A greased, hardened steel ring, 45.93 mm in outer diameter, turns in a recess in the underside of a microscope's head, and this part keeps it and the lens turret on it from falling out. The ring ends level with the head's flat underside, which is 63 mm across; the turret's 41 mm body passes down through the middle, and the turret's cover turns outside with an inner radius of 30.2 mm. Four M3 screws at 26.5 mm radius, 90 degrees apart, come up from below with 5.6 mm heads. The turret weighs about 3 N, is turned by finger with 8 N at its rim, and is made 10,000 times a year.

The load is small, but hardened steel slides on this part for years. Brass C260 runs well against greased steel, and strip of it can be pierced and blanked in one stroke.

A flat washer 1 mm thick is enough. The steel ring bears down close to its inner edge, and the four screw heads hold it up. Taken as a straight strip 9.1 mm wide and 42 mm long between two screws, with a quarter of the 3 N at its middle, the brass sags by 0.75 x 42³ / (48 x 110,000 x 0.76) = about 0.014 mm, so it hardly bends.

The bore is 41.6 mm, which leaves 0.3 mm around the turret's body. It laps 2.2 mm under the steel ring all the way round. The outside is 59.8 mm, so the turning cover clears it by at least 0.3 mm, and the screw heads lie wholly on the brass.

The four holes are 3.4 mm. The part needs no exact centring, as the recess guides the ring.

CAD program (CadQuery, mm):

```python
"""Retainer."""

import cadquery as cq

CLEAR = {2: 2.4, 2.5: 2.9, 3: 3.4, 4: 4.5}
HEAD_SCREW_R = 26.5
HEAD_SCREWS = [(x * HEAD_SCREW_R, y * HEAD_SCREW_R) for x, y in ((1, 0), (0, 1), (-1, 0), (0, -1))]
CARRIER_D = 41
RETAINER_D = 59.8
RETAINER_T = 1


retainer = (
    cq.Workplane("XY")
    .circle(RETAINER_D / 2)
    .circle((CARRIER_D + 0.6) / 2)
    .pushPoints(HEAD_SCREWS)
    .circle(CLEAR[3] / 2)
    .extrude(RETAINER_T)
)

result = retainer
```
